- The pressure tube of a double-acting air cylinder, bore 63, in a bench press.
- Two end caps close it. Each enters with a spigot of 62.94 x 5.5, whose O-ring stands out to 63.6 when free. The ring's groove begins 2.3 from the cap's shoulder.
- A piston 12 high travels 75 between the spigots at about 200 mm/s. Its rubber seal stands out to 63.8 when free, and an acetal ring guides it.
- Four tie rods, 7.14 thick on a 56.5 square, pass outside and leave a circle of 72.8. Together they press the caps onto the tube with 15 kN.
- Air at 0.4 to 0.7 MPa, filtered, with oil mist.
- 3,000 a year.

Length follows from what the tube holds: 75 of stroke, 12 of piston and two spigots of 5.5 make 98 mm.

Drawn 6063-T6 tube already has nearly the right section, so it is only cut, faced and given its lead-ins. Honing then makes the bore smooth for the seal, and hard anodising protects it from wear.

- **Wall 2.5 mm.** Air asks little of it: 0.7 × 63 / (2 × 2.5) = 8.8 MPa. The tie rods load it more, at the thinned mouths: 15,000 N / 369 mm² = 41 MPa.
- **Outside 68.** This clears the tie rods by more than 2 mm.
- **Lead-ins, 2 long at 20°.** They open each mouth to 64.46, wider than the free piston seal at 63.8, so the seal is squeezed in gradually and isn't cut by an edge. A longer lead-in would reach under the caps' O-rings, which need the full bore from 2.3 mm on.

CAD program (FreeCAD, mm):

```python
"""Barrel."""

import math
import FreeCAD as App
import Part
from FreeCAD import Vector

BORE = 63
BARREL_D, BARREL_L = 68, 98
BARREL_LEAD_L, BARREL_LEAD_ANGLE = 2, 20  # its mouths are wider than the piston's seal


def turned(*points):
    """Revolves a half section of (radius, z) about z."""
    corners = [Vector(r, 0, z) for r, z in points]
    face = Part.Face(Part.makePolygon(corners + corners[:1]))
    return face.revolve(Vector(0, 0, 0), Vector(0, 0, 1), 360)


inner, outer = BORE / 2, BARREL_D / 2
mouth = inner + BARREL_LEAD_L * math.tan(math.radians(BARREL_LEAD_ANGLE))
result = turned((mouth, 0), (outer, 0), (outer, BARREL_L), (mouth, BARREL_L), (inner, BARREL_L - BARREL_LEAD_L), (inner, BARREL_LEAD_L))
Part.show(result)
```
